A small forward camera sits on the floor plate at a drone's nose. Its body is 25 mm wide, 20 mm deep and 22 mm high, weighs 14 g, and has an M2 thread in the middle of each side; the holder should let its tilt be set. The plate offers two M3 holes on the centre line, 5 mm before and behind the camera's middle. Battery plugs pass on both sides, more than 16 mm from the centre line and above 22 mm from the plate, and mustn't catch. It is used outdoors, at 30 a year.

Threads on both sides and holes below ask for a U, cut by laser from 1.9 mm sheet and bent twice. I choose 5052-H32, because the bends are tight, 2 mm inside.

The cheeks stand 25 mm apart, so the M2 screws clamp the camera between them and hold whatever tilt is set. The outer faces are 14.4 mm from the centre line, inside the plugs' 16 mm. The screw heads do stick out farther, so I put the camera's axis 18 mm up: the heads then end below 20 mm, under the plugs.

That height also leaves 5 mm between the camera and the base, enough for the two M3 heads and for about 20 degrees of tilt. The cradle is 20 mm deep, like the camera, and its cheeks end at 25 mm with rounded corners. The camera weighs next to nothing, so the sheet is chosen for handling, not for load.

CAD program (CadQuery, mm):

```python
"""Camera cradle."""

import cadquery as cq

SHEET = 1.9
CLEAR = {2: 2.4, 3: 3.4}  # clearance holes by screw size
SHEET_CORNER = 5
CAMERA = (25, 20, 22)
CAMERA_Z = 18
CRADLE_W = 20
CRADLE_H = 25
CRADLE_SCREW_Y = 5
CRADLE_BEND = 2
LOW = (True, True, False)

a, b = CAMERA[0] / 2, CAMERA[0] / 2 + SHEET

inside = (
    cq.Workplane("XY", origin=(0, 0, SHEET))
    .box(2 * a, CRADLE_W, CRADLE_H - SHEET, centered=LOW)
    .edges("|Y and <Z")
    .fillet(CRADLE_BEND)
)
base_holes = (
    cq.Workplane("XY")
    .pushPoints([(0, s * CRADLE_SCREW_Y) for s in (-1, 1)])
    .circle(CLEAR[3] / 2)
    .extrude(SHEET)
)
camera_holes = (
    cq.Workplane("YZ")
    .center(0, CAMERA_Z)
    .circle(CLEAR[2] / 2)
    .extrude(b, both=True)
)

cradle = (
    cq.Workplane("XY")
    .box(2 * b, CRADLE_W, CRADLE_H, centered=LOW)
    .edges("|Y and <Z")
    .fillet(CRADLE_BEND + SHEET)
    .cut(inside)
    .edges("|X")
    .edges(">Z")
    .fillet(SHEET_CORNER)
    .cut(base_holes)
    .cut(camera_holes)
)

result = cradle
```
